A towed sonar vehicle has two long steel channel rails, welded into one frame. We need the piece that ties them together at nine places; make one shape do for all, nine a year.

Datum: the belly plates' upper face and the centreline. The rails' webs are 242 mm apart and 90 mm high from the datum. Belly plates close off below and saddles cross at 90 mm, so nothing may stick out.

Leads run lengthwise on both sides, between 70 and 104 mm from the centreline and 28 to 54 mm up. They must not chafe; allow 4 mm all round for a rubber grommet. The two end places take a skid on four M10 bolts, 45 mm either side of the centreline, 22 and 70 mm up. Two of the other places take zinc anodes on the lower pair.

Worst load: 0.3 kN m in the piece's own plane at mid-width, from a tail brace. It lives in seawater.

The frame is welded stainless, so this is a 316 plate, 242 × 90 mm, laser-cut and welded between the webs. A flat plate is stiff in the plane in which it is loaded and needs no folding.

The leads fit a 46 mm circle centred 86 mm out and 42 mm up. With 4 mm of grommet all round, the hole is 54 mm. That leaves strips of 15 mm below and 21 mm above, which are the weak section. The load puts 300/0.242 = 1.24 kN of shear through them. The upper strip takes about 0.91 kN of it. Treated as bending over half the hole's width, that is 0.91 kN × 27 mm on 441 mm³, or 56 MPa at 6 mm thickness. 316 yields at about 205 MPa, so 6 mm will do.

All nine get the four 11 mm bolt holes. They cost seconds on the laser, and any member then fits any place.

CAD program (CadQuery, mm):

```python
"""Cross member. z = 0 is the underside of the runners below the belly plates, 22 mm under the plates' upper face."""

import cadquery as cq

CLEAR = {3: 3.4, 4: 4.5, 5: 5.5, 6: 6.6, 8: 9, 10: 11, 12: 13.5, 16: 17.5}
BELLY_T = 8
DECK_Z = 112
WEB_Y = 121
RUNNER_H = 14
BILGE_Z = RUNNER_H + BELLY_T
MEMBER_T, MEMBER_WAY, MEMBER_WAY_Y, MEMBER_WAY_Z = 6, 54, 86, 64
SKID_BOLT_Y = 45
SKID_BOLT_Z = (44, 92)
SIDES = (-1, 1)  # port, starboard
SKID_BOLTS = [(side * SKID_BOLT_Y, z) for z in SKID_BOLT_Z for side in SIDES]

member = (
    cq.Workplane("YZ")
    .center(0, (BILGE_Z + DECK_Z) / 2)
    .rect(2 * WEB_Y, DECK_Z - BILGE_Z)
    .center(0, -(BILGE_Z + DECK_Z) / 2)
    .pushPoints([(side * MEMBER_WAY_Y, MEMBER_WAY_Z) for side in SIDES])
    .circle(MEMBER_WAY / 2)
    .pushPoints(SKID_BOLTS)
    .circle(CLEAR[10] / 2)
    .extrude(MEMBER_T / 2, both=True)
)

result = member
```
